Two of these hold a robot's base plate and top plate apart and parallel, one on each side. 1,200 a year. Datum: top of the base plate, level with the drive axle; x outward from the centre line, y along the robot, z up, mm.
- The top plate's underside is at z 118. It is screwed down from above with M4 at x 112, y 0 and ±165; nobody can hold a nut.
- Base plate: M4 threads at x 80, y ±40, ±120, ±196. Tips of other screws come up level with the plate's top, or a little proud, at x 80, y −15 and 100.
- An electronics shelf slides in lengthways between the two, and needs 186 between their inner faces. M4 screws hold it at y ±100, z 23.
- A 6 mm motor cable crosses at y 0, z 82.
- A hand must reach the shelf's plugs from outside.
- A battery fills x 0 to 68; suspension starts at x 114 on the base plate, and at x 125 higher up.
- A castor may be struck back with 500 N.

The screws lie at x 80 below and x 112 above, and the shelf wants its wall at x 93. That gives a Z: foot inward, head outward, two bends. It is 3 mm steel, laser-cut, bent with 3 mm inside radii and powder-coated.

The foot ends at x 70, clear of the battery, and the head at x 120, clear of the suspension. At 420 mm long the wall ties the plates along most of their length, which keeps them parallel when a castor is struck.

Two windows of 130 × 66 mm let a hand through. They leave 38 mm of height below and 14 mm above, and 80 mm of full wall between them, where the cable has a 20 mm hole for a grommet.

The head has three 5.4 mm holes for clinch nuts. The holes for the screw tips are repeated on both sides of y 0, so one piece turned round serves left and right.

The model, in CadQuery:

```python
"""Frame web. The right one of the two Z beams between base plate and top plate. Here z counts from the floor: the brief's datum, the base plate's top, lies at z 74."""

import cadquery as cq

SIDES = (-1, 1)
CLEAR = {3: 3.4, 4: 4.5, 5: 5.5, 6: 6.6, 8: 9, 10: 10.5}  # clearance holes, by thread
CLINCH_HOLE = {3: 4.2, 4: 5.4, 5: 6.4}
BASE_Z, BASE_T = 70, 4
BASE_TOP = BASE_Z + BASE_T
TOP_Z = 192
FRAME_T = 3
FRAME_BEND = 3
WEB_X, WEB_Y, WEB_FOOT_X, WEB_HEAD_X = 93, 210, 70, 120
WEB_SCREW_X = 80
WEB_FOOT_SCREWS = [(WEB_SCREW_X, s * y) for s in SIDES for y in (40, 120, 196)]
WEB_HEAD_SCREWS = [(112, y) for y in (-165, 0, 165)]
WEB_WINDOW, WEB_WINDOW_AT = (130, 66), (105, 145)  # with a side panel off, a hand reaches the shelf's plugs through them
MOTOR_GROMMET_Z, GROMMET_HOLE = 156, 20
CRADLE_SCREWS = [(s * WEB_SCREW_X, y) for s in SIDES for y in (-15, 100, 218)]
SHELF_SCREWS = [(s * 100, 97) for s in SIDES]


def both_sides(places):
    return [(s * x, y) for s in SIDES for x, y in places]


outer, under = WEB_X + FRAME_T, TOP_Z - FRAME_T
inside_r, outside_r = FRAME_BEND, FRAME_BEND + FRAME_T
tips = [(x, s * y) for x, y in CRADLE_SCREWS if x > 0 and y < WEB_Y for s in SIDES]  # room for the cradle's screws, whichever side it stands on

web = (
    cq.Workplane("XZ")
    .moveTo(WEB_FOOT_X, BASE_TOP)
    .lineTo(outer - outside_r, BASE_TOP)
    .tangentArcPoint((outside_r, outside_r))
    .lineTo(outer, under - inside_r)
    .tangentArcPoint((inside_r, inside_r))
    .lineTo(WEB_HEAD_X, under)
    .lineTo(WEB_HEAD_X, TOP_Z)
    .lineTo(WEB_X + outside_r, TOP_Z)
    .tangentArcPoint((-outside_r, -outside_r))
    .lineTo(WEB_X, BASE_TOP + FRAME_T + inside_r)
    .tangentArcPoint((-inside_r, -inside_r))
    .lineTo(WEB_FOOT_X, BASE_TOP + FRAME_T)
    .close()
    .extrude(WEB_Y, both=True)
)

upright = cq.Workplane("YZ", origin=(WEB_X, 0, 0))
grommet = upright.center(0, MOTOR_GROMMET_Z).circle(GROMMET_HOLE / 2).extrude(FRAME_T)
windows = (
    upright.pushPoints(both_sides([WEB_WINDOW_AT]))
    .rect(*WEB_WINDOW)
    .extrude(FRAME_T)
    .edges("|X")
    .fillet(12)
)
shelf_holes = upright.pushPoints(SHELF_SCREWS).circle(CLEAR[4] / 2).extrude(FRAME_T)
web = web.cut(grommet).cut(windows).cut(shelf_holes)

for places, d, z in ((WEB_FOOT_SCREWS + tips, CLEAR[4], BASE_TOP), (WEB_HEAD_SCREWS, CLINCH_HOLE[4], under)):
    holes = cq.Workplane("XY", origin=(0, 0, z)).pushPoints(places).circle(d / 2).extrude(FRAME_T)
    web = web.cut(holes)

result = web
```
